Design a stop for the swinging arm of a tractor track. It sits on the arm and must limit the swing both ways against a fixed plate.

The datum is the pivot axis. The arm's 70 mm cross tube turns on it, and a 76 mm arm tube runs forward from the cross tube, sloping 15.2° down at rest. The two are joined by a weld bead all round. The fixed plate lies level behind the pivot: its front edge is 40 mm behind the axis, its top 48 mm below, and it is 15 mm thick. An open 17.5 mm bolt hole goes through it, centred 65 mm behind the axis and 4.8 mm outboard of the arm's middle. The arm must stop 5° below rest and 20° above. At the upper stop the wheel may still push up with 2.5 kN, 912 mm ahead of the pivot. Mud will get in. 2,000 a year.

One plate can do both jobs. As the arm drops, what is under the pivot moves rearward and can meet the plate's front edge. As the arm rises, what is behind the pivot moves down onto the plate's top. So the lug has a toe and a heel, each drawn to lie flat on its face at its own stop angle.

The upper stop is the hard one. The heel reaches 70 mm behind the pivot and lies over about 27 mm of the fixed plate. At 12 mm thick that is 324 mm², but the bolt hole takes about 90 of it and leaves 234, centred 50 mm behind the pivot. The force is 2.5 kN × 912 / 50 = 46 kN. That makes about 195 MPa, 55% of the yield of S355, so the heel holds.

The lug follows the underside and rear of the cross tube, and runs along the underside of the arm tube to 45 mm ahead of the pivot, so it is welded to both. A notch of 8 mm radius clears the bead where the tubes meet. It is laser cut, and painted with the arm.

CAD program (CadQuery, mm):

```python
"""Stop lug, drawn as it sits on the arm.

The origin is on the pivot axis. x runs rearward along the arm tube, which slopes 15.2° at rest, and z is square to it.
"""

from math import atan2, cos, degrees, radians, sin, sqrt
import cadquery as cq

WHEEL_CENTRES = 1016
REAR_WRAP, IDLER_WRAP, BELT_Z = 538, 290, 52
PLATE_T = 15
PLATE_X = 120
PLATE_DROP = 72
BAR_T = 12  # the lug's thickness, and its depth under the arm tube at the front end
PIVOT_X = -160
PIVOT_DROP = 24
CROSS_D = 70
ARM_D = 76
DROOP, LIFT, STOP_HEEL, STOP_TAIL = -5, 20, 70, 45  # the wheel drops 71 and rises 296, until the lug meets the fixed plate
AXLE_Z, IDLER_Z = BELT_Z + REAR_WRAP, BELT_Z + IDLER_WRAP
IDLER_X = -sqrt(WHEEL_CENTRES**2 - (AXLE_Z - IDLER_Z) ** 2)
PLATE_Z = AXLE_Z - PLATE_DROP - PLATE_T  # underside
PIVOT_Z = AXLE_Z - PIVOT_DROP
ARM_SLOPE = degrees(atan2(PIVOT_Z - IDLER_Z, PIVOT_X - IDLER_X))


def turn(x, z, angle):
    """Turn a point of the outline about the pivot."""
    a = radians(angle)
    return x * cos(a) - z * sin(a), x * sin(a) + z * cos(a)


edge, top = -PLATE_X - PIVOT_X, PLATE_Z + PLATE_T - PIVOT_Z
toe = [turn(edge, z, DROOP - ARM_SLOPE) for z in (top - PLATE_T - 4, top + 4)]
heel = [turn(x, z, LIFT - ARM_SLOPE) for x, z in ((edge - 4, top), (STOP_HEEL, top), (STOP_HEEL, top + 18))]
outline = [
    (0, -ARM_D / 2),
    (-STOP_TAIL, -ARM_D / 2),
    (-STOP_TAIL, -ARM_D / 2 - BAR_T),
    *toe,
    *heel,
    (CROSS_D / 4, CROSS_D / 3),
    (0, 0),
]

cross_tube = cq.Workplane("XZ").circle(CROSS_D / 2).extrude(BAR_T, both=True)
weld_room = cq.Workplane("XZ").center(0, -CROSS_D / 2).circle(8).extrude(BAR_T, both=True)  # room for the arm tube's weld

lug = (
    cq.Workplane("XZ")
    .polyline(outline)
    .close()
    .extrude(BAR_T / 2, both=True)
    .edges("|Y")
    .edges(cq.selectors.BoxSelector((10, -1, -80), (80, 1, -20)))  # toe and heel corners
    .fillet(3)
    .cut(cross_tube)
    .cut(weld_room)
)

result = lug
```
